- The removable upright face of an operator's console, on the side away from the operator. Behind it are panel wiring and plugs.
- Datum: the middle of the console's lower edge; x to the right, z up.
- It lies on the front edge of a folded shell, 408 mm wide and 203 mm high outside, whose two upper corners have a 4 mm outside radius.
- Six lugs with M5 threads stand behind it: at x ±193.5, z 36 and 174, and at x ±105, z 8.5.
- Two panel sockets with 22 mm threads sit at x −165, z 154 and 104. An M12 cable gland sits at x −125, z 53. Cables are plugged and pulled by hand.
- Dust and mortar splashes; wiped, not hosed.
- 200 a year.

Since the lugs already carry threads and the shell gives the stiffness, the cover can be a flat sheet with no folds. It is laser cut from 2 mm DC01 and powder coated. It is screwed at six points, so a pull on a plug goes into the lugs near the sides.

The outline is the shell's, 408 × 203 mm, with 4 mm radii on the upper corners so that no sharp tip stands past the bend.

The screw holes are 5.5 mm, which lets the cover find its place on welded lugs. The sockets get 22.3 mm holes and the gland 12.3 mm, 0.3 mm over their threads. All fittings are clamped by nuts from behind, so the sheet needs no threads.

The cut outline is broken 0.3 mm before coating, because the cover is handled at every service and paint is thin on a sharp edge.

CAD program (build123d, mm):

```python
"""Console cover."""

from functools import cache
from math import radians, sin, tan
from build123d import *

CLEAR = {3: 3.4, 4: 4.5, 5: 5.5, 6: 6.6, 8: 9, 10: 11, 12: 12.5}
EDGE_BREAK = 0.3  # on cut edges that a hand meets; where neither tumbler nor mill breaks them it is drawn, and done by hand
PANEL_HOLE = 22.3
DECK_Z = 300
LUG_HOLE = 8.5
CABINET_H = 532
TOP_Z = DECK_Z + CABINET_H
CONSOLE_W = 408
CONSOLE_H = 203
CONSOLE_T = 2
COVER_SCREW_Z = (36, 174)
COVER_FOOT_X = 105
PLUG_X = -165
PLUG_Z = (986, 936)
GLAND_AT = (-125, 885)
SIDES = (-1, 1)


def profile(corners, plane=Plane.XY):
    """A sketch through corners (u, v) or (u, v, radius)."""
    points, runs = [Vector(c[:2]) for c in corners], []
    for k, (corner, p) in enumerate(zip(corners, points)):
        a, b = (points[k - 1] - p).normalized(), (points[(k + 1) % len(points)] - p).normalized()
        r, half = corner[2] if len(corner) > 2 else 0, radians(a.get_angle(b)) / 2
        runs.append((p + a * r / tan(half), p + (a + b).normalized() * (r / sin(half) - r), p + b * r / tan(half)) if r else (p, p, p))
    with BuildSketch(plane) as sketch:
        with BuildLine():
            for before, run in zip(runs[-1:] + runs, runs):
                if (before[2] - run[0]).length > 1e-6:
                    Line(before[2], run[0])
                if (run[0] - run[2]).length > 1e-6:
                    ThreePointArc(*run)
        make_face()
    return sketch.sketch


def mirrored(half):
    """The whole outline from its +u half."""
    return [*half, *((-c[0], *c[1:]) for c in reversed(half))]


def pad(corners, amount, plane=Plane.XY, mode=Mode.ADD):
    """Extrudes an outline along its plane's normal."""
    extrude(profile(corners, plane), amount=amount, dir=plane.z_dir, mode=mode)


def rod(d, length, plane=Plane.XY, points=((0, 0),), mode=Mode.ADD):
    with Locations(plane), Locations(*points):
        Cylinder(d / 2, length, align=(Align.CENTER, Align.CENTER, Align.MIN), mode=mode)


def holes(plane, points, d, depth, sink=0):
    """Holes that go in against the plane's normal; sink is the diameter of a 90 degree countersink."""
    rod(d, depth, plane.offset(-depth), points, Mode.SUBTRACT)
    if sink:
        with Locations(plane), Locations(*points):
            Cone(d / 2, sink / 2, (sink - d) / 2, align=(Align.CENTER, Align.CENTER, Align.MAX), mode=Mode.SUBTRACT)


def break_edges(builder, t):
    """Chamfers a sheet's outline and openings on both faces; its round holes stay sharp for their fasteners."""
    faces = builder.faces()
    seen = [(edge, face.normal_at(edge @ 0.5)) for face in faces for edge in face.edges() if not edge.is_closed and abs(edge.length - t) > 0.01]
    square = [edge for k, (edge, normal) in enumerate(seen) for other, beside in seen[:k] if edge == other and abs(normal.dot(beside)) < 0.1]
    chamfer(square, EDGE_BREAK)


COVER_SCREWS = [(s * (CONSOLE_W / 2 - CONSOLE_T - LUG_HOLE), z) for s in SIDES for z in COVER_SCREW_Z] + [(s * COVER_FOOT_X, LUG_HOLE) for s in SIDES]


@cache
def make_console_cover(broken=True):
    with BuildPart() as part:
        pad(mirrored([(CONSOLE_W / 2, 0), (CONSOLE_W / 2, CONSOLE_H, 2 * CONSOLE_T)]), CONSOLE_T, Plane.XZ)
        face = Plane.XZ.offset(CONSOLE_T)
        holes(face, COVER_SCREWS, CLEAR[5], CONSOLE_T)
        holes(face, [(PLUG_X, z - TOP_Z) for z in PLUG_Z], PANEL_HOLE, CONSOLE_T)
        holes(face, [(GLAND_AT[0], GLAND_AT[1] - TOP_Z)], 12.3, CONSOLE_T)
        if broken:
            break_edges(part, CONSOLE_T)
    return part.part


result = make_console_cover()
```
